A belt pulley on a drill press is clamped down against a bearing ring by one nut, which is the part to design. The pulley sits on an upright hollow sleeve, and a key between them carries the drive torque.

Above the pulley's flat top, which is 110 mm across, the sleeve has an M20 x 1.5 left-hand thread that ends 9 mm up. The splined end of the spindle, 12 mm thick, rises through the sleeve and must pass freely. The belt lid's inside is 22 mm above the pulley.

Seen from above, the sleeve turns clockwise, at up to 2,510 rpm, and many times a day it starts with a jerk and coasts to a stop. The nut must not work loose, and a common spanner must fit it. 10,000 a year.

Frequent starts are what could loosen this nut, and the left-hand thread does not prevent it. The belt jerks the pulley clockwise, and the pulley takes the sleeve along through the key. In whatever play the key has, the pulley runs ahead of the sleeve, and its top drags the nut clockwise, which unscrews a left-hand thread. The nut's own lag acts the other way, but it is under 0.01 N m even if full speed comes in 0.1 s (0.000003 kg m2 x 263 rad/s / 0.1 s = 0.008 N m), far too little to turn a tightened nut. The key takes the drive torque, so the thread only has to clamp.

As drawn, the nut has only its friction to keep it from working loose, and that is not enough to rely on. Medium-strength threadlocker on the degreased thread must be added to its assembly; a common spanner still undoes it.

I turn the nut from hexagon bar, 27 mm across flats, in free-cutting steel. The flats are then there from the start, and only the faces, the chamfers and the thread remain to be cut. It is blackened.

The sleeve offers 9 mm of thread, so I make the nut 8 mm high. That gives 8 / 1.5 = 5.3 turns of engagement and leaves 1 mm of sleeve standing out, so the whole height of the nut is used. Its top stays 14 mm below the lid. The thread goes right through, which leaves the spindle's path open.

CAD program (build123d, mm):

```python
"""Pulley nut. M20 x 1.5 left hand, to match the sleeve; the key carries the torque"""

from build123d import *

X, Y, Z = Vector(1, 0, 0), Vector(0, 1, 0), Vector(0, 0, 1)
FLATS = {3: 5.5, 4: 7, 5: 8, 6: 10, 8: 13, 10: 16, 12: 18, 16: 22, 20: 27}
NUT = {3: 2.4, 4: 3.2, 5: 4.7, 8: 6.8, 10: 8.4, 12: 6, 16: 5, 20: 8}  # M12 and over are thin nuts


def at(origin, way=Z, x_dir=None):
    """A place whose z axis points along way."""
    return Plane(origin, x_dir or (Y if abs(way.X) > 0.999 else X - way * way.X), way).location


def turned(profile, mode=Mode.ADD, r=0):
    """Revolves (radius, z) points about z; the corners off the axis may be rounded."""
    with BuildSketch(Plane.XZ) as half:
        Polygon(*profile, align=None)
        if r:
            fillet(half.vertices().filter_by(lambda corner: corner.X > 0), r)
    revolve(half.sketch, Axis.Z, mode=mode)


def boss(start, way, d, length, taper=0, mode=Mode.ADD):
    with BuildSketch(Plane(at(start, way))) as disc:
        Circle(d / 2)
    extrude(disc.sketch, length, taper=taper, mode=mode)


def hexagon_profile(flats, height):
    r, edge = flats / 2, 0.06 * flats
    return [(0, 0), (r - 0.05, 0), (1.16 * r, edge), (1.16 * r, height - edge), (r - 0.05, height), (0, height)]


def hexagon(flats, height):
    """A chamfered hexagon on z = 0, as a piece's first feature."""
    with BuildSketch() as outline:
        RegularPolygon(flats / 2, 6, major_radius=False)
    extrude(outline.sketch, height)
    turned(hexagon_profile(flats, height), Mode.INTERSECT)


d = 20
insert = 0

with BuildPart() as nut:
    hexagon(FLATS[d], NUT[d])
    if insert:
        boss((0, 0, NUT[d]), Z, 0.94 * FLATS[d], insert, 20)
    Hole(d / 2)

result = nut.part
```
